The last planetary stage of a reducer drives a bevel pinion through this part. Distances are from the output axis toward the motor.

- Pinion: bore Ø38, from 37 to 60 mm, held by two opposite 10 x 8 x 22 keys (5 mm deep in the shaft) and an end washer with two M8 screws at 10 mm radius. A 1 mm shim lies under the washer.
- Two taper bearings, bore 40 mm: inner rings at 60 to 79 and 88 to 107 mm.
- Three planets, Ø32.5 over the tips and 25 mm wide, from 116.6 mm, on a 30 mm radius. Their needles run on Ø15 pins. With washers each is 25.9 mm wide.
- The sun, Ø32.5, and a Ø34 boss enter from behind.
- Ring gear tips at Ø88; the next stage's thrust disc starts at 147.7 mm.
- 417 N·m at peak, reversing, 30 rpm, in grease.

600 a year.

Each pin takes 417 / (3 × 0.030) = 4.6 kN. Held at one end only it would tilt the planet, so the carrier is a cage with a plate on both sides, 8 mm in front and 5.3 mm behind. Cage and shaft are one piece of 42CrMo4, turned from bar, so no joint carries the torque.

Three windows, 40 mm wide and 26.2 mm high, are milled from the side. The planets slide in through them, helped by 1 mm chamfers. The body is Ø86, which leaves 1 mm to the ring's tips. A Ø34.4 throat lets in the sun and the boss.

The pin holes are stepped, about Ø12 in front and Ø15.5 behind. The pin's Ø15 raceway then passes the rear plate freely and stops on the front one.

The shaft has ground seats of Ø38.04 for the pinion and Ø40.02 for the bearings, with a Ø52 shoulder behind them. Between the keyways a 28 mm core remains: 16 × 417,000 / (π × 28³) = 97 MPa of shear.

CAD program (build123d, mm):

```python
"""Output carrier. z = 0 is the front of the cage's front plate, 108 mm from the output axis; z points to the motor."""

from collections import namedtuple
from math import acos, cos, degrees, pi, radians, sin, tan
from build123d import *

Tapped = namedtuple("Tapped", "d pitch depth drilled")
Screw = namedtuple("Screw", "d pitch length head_d key clear_d sink_d sink")
Ring = namedtuple("Ring", "bore d width")
Key = namedtuple("Key", "width height length seat hub")
Stage = namedtuple("Stage", "module sun planet face cage washer_d carrier_d plate length window_w window_r throat_d")
Bevel = namedtuple("Bevel", "bore key hand hub_d end")
lead_in = 0.5
edge_break = 0.3
cone_grip = 0.02
press_grip, gear_grip = 0.03, 0.04  # pins, suns, ring gear and dowels; bevel gears; all with retaining compound
key_grip = 0.02
relief_w, relief_depth = 2, 0.3
drill_point = 140
end_screw = Screw(8, 1.25, 20, 17.92, 5, 9, 17.92, 0)  # ISO 10642
taper_bearing = Ring(40, 68, 19)
middle_seal = Ring(60, 75, 8)
pinion_key = Key(10, 8, 22, 5, 3.3)  # DIN 6885 AB
gear_keys = (0, 180)
end_shim_t = 1
bevel_front = 37
pinion = Bevel(38, pinion_key, 1, middle_seal.bore, 60)  # its hub is the track of the middle seal
end_screw_r = 10
end_hole = Tapped(end_screw.d, end_screw.pitch, 14, 17)
rear_cup_x = 88
planets = 3
pressure_angle = 20
stages = [Stage(1, 18, 27, 12, Ring(10, 14, 10), 20, 68, 6.5, 23.5, 35, 4.5, 30),
          Stage(1.25, 18, 27, 16, Ring(12, 16, 13), 24, 86, 7.5, 29.5, 43, 5, 34.4),
          Stage(1.25, 24, 24, 25, Ring(15, 19, 24), 23, 86, 8, 39.5, 40, 5, 34.4)]
first, second, third = stages
side_gap = 0.6
window_floor = 7
window_lead = 1  # a chamfer on each plate leads the planet in
pin_step, pin_head = 1.5, 0.25  # a side: the shoulder that stops a pin on the front plate, and the head that lets its raceway pass the rear plate freely
carrier_boss_d, carrier_boss_l, carrier_shoulder_d, carrier_shoulder_l = 34, 4, 52, 1
spline_stub, spline_depth = 0.4, 0.5  # modules above and below the pitch circle
third_x = rear_cup_x + taper_bearing.width + carrier_shoulder_l


def orbit(s):
    return s.module * (s.sun + s.planet) / 2


def window_h(s):
    return s.face + 2 * side_gap


def polar(r, angle):
    return r * cos(radians(angle)), r * sin(radians(angle))


def circle_of(r, count, start=0):
    return [polar(r, start + k * 360 / count) for k in range(count)]


end_places = circle_of(end_screw_r, 2, 90)


def measured_from(datum, contour):
    return [(d, z - datum, *edge) for d, z, *edge in contour]


journal_d = taper_bearing.bore + cone_grip
pinion_seat_d = pinion.bore + gear_grip


def carrier_outside(s):
    disc = [(s.carrier_d, 0, lead_in), (s.carrier_d, s.length, lead_in)]
    if s is not third:
        return [(carrier_boss_d, -carrier_boss_l, lead_in), (carrier_boss_d, 0)] + disc
    return measured_from(third_x, [(pinion_seat_d, bevel_front + end_shim_t, lead_in), (pinion_seat_d, pinion.end + lead_in), (journal_d, pinion.end + lead_in, edge_break),
                                   (journal_d, third_x - carrier_shoulder_l), (carrier_shoulder_d, third_x - carrier_shoulder_l), (carrier_shoulder_d, third_x)]) + disc


def window_leads(s):
    """Two grooves round the carrier; where they cross a window, their outer flanks chamfer the plates."""
    top, floor = s.carrier_d, s.carrier_d - 2 * window_lead
    return [[(top, z - window_lead), (floor, z), (floor, z + window_lead), (top, z + 2 * window_lead)] for z in (s.plate, s.plate + window_h(s) - window_lead)]


def spline_d(s):
    """Major and minor diameter of the spline on this stage's sun: its own teeth, turned down."""
    return s.module * (s.sun + 2 * spline_stub), s.module * (s.sun - 2 * spline_depth)


def carrier_inside(s):
    throat = [(s.throat_d, s.plate), (s.throat_d, s.length, lead_in)]
    if s is third:
        return [(0, s.plate)] + throat
    minor = spline_d(stages[stages.index(s) + 1])[1]
    return [(minor, -carrier_boss_l, lead_in), (minor, s.plate)] + throat


def pin_seats(s):
    """Diameter of a pin in the front plate and in the rear plate."""
    return s.cage.bore - 2 * pin_step, s.cage.bore + 2 * pin_head


def section(outside, inside=None):
    """Half the section of a turned piece."""
    inside = inside or [(0, outside[0][1]), (0, outside[-1][1])]
    if inside[0][0] == 0 and inside[0][1] > outside[0][1]:
        inside = [(0, outside[0][1])] + inside
    corners = outside + [p for p in inside[::-1] if p not in outside]
    with BuildSketch(Plane.XZ) as half:
        Polygon(*[(d / 2, z) for d, z, *_ in corners], align=None)
        for d, z, edge in (c for c in corners if len(c) == 3):
            corner = half.vertices().sort_by_distance((d / 2, z, 0))[0]
            chamfer(corner, edge) if edge > 0 else fillet(corner, -edge)
    return half.sketch


def band(bore, d, z, width):
    """Half the section of a plain ring or groove."""
    return section([(d, z), (d, z + width)], [(bore, z), (bore, z + width)])


def point_depth(d):
    return d / 2 / tan(radians(drill_point / 2))


def tap_drill(thread):
    return {(5, 0.8): 4.2, (6, 1): 5, (8, 1.25): 6.8, (10, 1.5): 8.5, (12, 1.5): 10.5, (12, 1.75): 10.2}[thread.d, thread.pitch]


def drilled(*steps):
    """A hole that runs down from z = 0 through (diameter, depth) steps and ends in the drill's point."""
    wall, top = [], 0
    for d, depth in steps:
        wall += [(d / 2, -top), (d / 2, -depth)]
        top = depth
    with BuildPart() as hole:
        with BuildSketch(Plane.XZ):
            Polygon((0, 0), *wall, (0, -top - point_depth(d)), align=None)
        revolve(axis=Axis.Z)
    return hole.part


def tapped(thread):
    return drilled((thread.d, thread.depth), (tap_drill(thread), thread.drilled))


def cut(hole, plane, places):
    """Sinks the hole into the piece that is being built, at each place of the plane."""
    with Locations(plane), Locations(*places):
        add(hole, mode=Mode.SUBTRACT)


def cut_from_front(hole, z, places):
    cut(hole, Plane((0, 0, z), x_dir=(1, 0, 0), z_dir=(0, 0, -1)), [(x, -y) for x, y in places])


def involute(module, teeth, r, thinner):
    """Half the angle of a spur tooth at the radius r."""
    alpha = radians(pressure_angle)
    roll = acos(min(module * teeth / 2 * cos(alpha) / r, 1))
    return pi / 2 / teeth - thinner / module / teeth + tan(alpha) - alpha - tan(roll) + roll


def flank(module, teeth, r0, r1, thinner, count=5):
    radii = [r0 + (r1 - r0) * (k / (count - 1)) ** 1.5 for k in range(count)]
    return [(r, degrees(involute(module, teeth, r, thinner))) for r in radii]


def broach_side(module, teeth, minor, major, wider):
    """One flank of an inner tooth space, from just inside the bore to the root."""
    return flank(module, teeth, minor / 2 - 0.05, major / 2, -wider, 4)


def spline_side(s):
    return broach_side(s.module, s.sun, spline_d(s)[1], spline_d(s)[0], 0)


def inner_teeth(side, teeth):
    """The outline of the broach for inner teeth, with a space on +x."""
    step = 360 / teeth
    with BuildSketch() as outline:
        with BuildLine():
            for k in range(teeth):
                Spline(*[polar(r, k * step - a) for r, a in side])
                ThreePointArc(*[polar(side[-1][0], k * step + way * side[-1][1]) for way in (-1, 0, 1)])
                Spline(*[polar(r, k * step + a) for r, a in side[::-1]])
                Line(polar(side[0][0], k * step + side[0][1]), polar(side[0][0], (k + 1) * step - side[0][1]))
        make_face()
    return outline.sketch


def keyway(key, shaft_d, z, angle=0, length=None):
    """A round-ended keyway in the shaft that is being built, so many degrees from +x."""
    with BuildSketch(Plane((*polar(shaft_d / 2 - key.seat, angle), z), x_dir=(0, 0, 1), z_dir=(*polar(1, angle), 0))) as slot:
        SlotOverall(length or key.length, key.width - key_grip)
    extrude(slot.sketch, shaft_d / 2, mode=Mode.SUBTRACT)


s = third

with BuildPart() as part:
    revolve(section(carrier_outside(s), carrier_inside(s)), Axis.Z)
    for groove in window_leads(s):
        revolve(section([(s.carrier_d + 1, z) for _, z in groove[::3]], groove), Axis.Z, mode=Mode.SUBTRACT)
    for x, y in circle_of(1, planets):
        with BuildSketch(Plane((x * window_floor, y * window_floor, s.plate + window_h(s) / 2), x_dir=(-y, x, 0), z_dir=(x, y, 0))):
            RectangleRounded(s.window_w, window_h(s), s.window_r)
        extrude(amount=s.carrier_d / 2, mode=Mode.SUBTRACT)
    foot_d, head_d = pin_seats(s)
    cut(drilled((head_d - press_grip, s.length / 2), (foot_d - press_grip, s.length + carrier_shoulder_l)), Plane.XY.offset(s.length), circle_of(orbit(s), planets))
    if s is third:
        nose = carrier_outside(s)[0][1]
        revolve(band(journal_d - 2 * relief_depth, carrier_shoulder_d, -carrier_shoulder_l - relief_w, relief_w), Axis.Z, mode=Mode.SUBTRACT)
        for angle in gear_keys:
            keyway(pinion_key, pinion.bore, nose, angle, 2 * pinion_key.length)
        cut_from_front(tapped(end_hole), nose, end_places)
    else:
        driven = stages[stages.index(s) + 1]
        extrude(inner_teeth(spline_side(driven), driven.sun), s.plate + 1, both=True, mode=Mode.SUBTRACT)

result = part.part
```
